In the wrist joints of a robot arm, a housing turns against a coupling ring with 0.5 mm of air between their faces. Dust and splashes must be kept from passing straight through to the gear.

Requirements, with heights from the coupling ring's seating face (its pilot reaches 1.5 mm lower):
- The coupling ring's end face lies at height 9 and spans 66 to 85 mm in diameter. Eight 6 mm counterbores on a 75 mm circle open into it.
- A silicone or NBR band round the coupling ring, 0.8 mm thick, reaches up to height 9.3.
- The housing's mouth lies at 9.5. Behind it is a bore of 82 mm, which ends at height 12.5 on a shoulder 1 mm wide, with a 0.4 mm chamfer on its inner edge.
- Screw heads on a 74 mm circle begin at height 13.
- The faces turn against each other at up to 225°/s, without lubrication.
- No screws: there is no room for them.
- Yearly need: 300.

The ring sits in the housing's bore and narrows the open gap from 0.5 to 0.15 mm. What stays open lies at heights 9 to 9.15, behind the band's rim at 9.3, so dust and splashes find no straight way in. The narrow gap is 3 mm long, but only 0.5 mm at the counterbores. It normally runs clear. If tolerances bring the faces together, PTFE rubs dry without harming the aluminium.

It is turned, with an outside diameter 0.09 mm over the bore, and pressed in against the shoulder. A 0.4 mm chamfer leads it in. With the shoulder's own chamfer, that leaves a flat stop 0.2 mm wide, enough for so light a fit. PTFE creeps, so the press fit may relax with time. That does no harm, because the ring is trapped between the shoulder and the coupling ring and can move by only 0.15 mm.

The bore is 76 mm, which gives a section about 3 mm wide and 3.35 mm high, stout enough to handle and press. Its inner end stops at height 12.5, half a millimetre short of the screw heads.

CAD program (build123d, mm):

```python
"""Small gap ring."""

from build123d import *

LEAD_IN = 0.4
PRESS = 0.03


class Small:
    """Wrist joint, size 17. Z runs from the mounting face to the cap, X to the side port; sizes in _r are radii."""
    name, gear_size, rated, peak, speed = "Small", 17, 39, 54, 225
    skin = ((43, 9.5), (45.5, 56), (43.5, 112))
    port_x, port_z, neck_r, blend = 53, 53, 42.5, 7
    rim_z, band_z, top_z, badge_r = 81, 89, 117, 30
    # Coupling to the next link
    screw, count, ring_h, ring_foot, radial_z, radial_depth = 3, 8, 9, 0.7, 4.7, 7.5
    spigot_r, pilot_r, port_bolt_r, head_r, head_bore = 33, 34.5, 37.5, 35.3, 7
    port_screw, radial_screw, output_screw, long_screw = 12, 8, 12, 30
    # Strain wave gear and its input bearings
    flange_h, hub_r, output_r, output_bolt_r = 8.5, 21, 30, 27
    gear_r, gear_bolt_r, gear_z, plate_z, motor_z, cam_r = 40, 37, 16, 35, 38, 21
    bearing, shaft_r, bearing_r, hollow_r, stub_r = 6805, 12.5, 18.5, 10, 12
    tube_r, bore_r, quad_r = 8.25, 7, 5.7
    # Motor
    stator_r, stator_h, rotor_r, rotor_h, sleeve_r, tail_r, clip_t, clip_r = 32.5, 21, 19.5, 12, 14, 12, 1.2, 11.45
    # Brake, encoders and boards
    floor_z, room_r, pillar_r, board_r, plate_r, teeth, top_spacer = 65, 41, 35, 39, 25.5, 44, 6
    brake_newtons, ear_w, pin_r, bridge_w, clip_lug, clip_back = 35, 7.5, 18.5, 9, 4.4, 3
    tails = dict(TUBE=(50, 50), PORT=(37, 26), TUBE_OUT=(45,), PORT_IN=(25,), motor=(65,), brake=(27,))  # free lengths of the wires
    watts, motor_wire, grams = 200, "AWG20", dict(outer=230, output=200, cam=90, stator=290, rotor=50, bearing=22)


def outline(points, plane=Plane.XZ):
    """A closed sketch. A third number on a corner chamfers it, or rounds it if negative."""
    with BuildSketch(plane) as sketch:
        turn = sum(a[0] * b[1] - a[1] * b[0] for a, b in zip(points, [*points[1:], points[0]]))
        Polygon(*[p[:2] for p in (points if turn > 0 else points[::-1])], align=None)
        for x, y, *edge in points:
            if edge:
                corner = sketch.vertices().sort_by_distance((x, y, 0))[0]
                (chamfer if edge[0] > 0 else fillet)(corner, abs(edge[0]))
    return sketch.sketch


s = Small

mouth, r = s.skin[0][1], s.gear_r + 1 + 1.5 * PRESS
with BuildPart() as p:
    revolve(outline([(s.gear_r - 2, s.ring_h + 0.15), (r, s.ring_h + 0.15), (r, mouth + 3, LEAD_IN), (s.gear_r - 2, mouth + 3)]), Axis.Z)

result = p.part
```
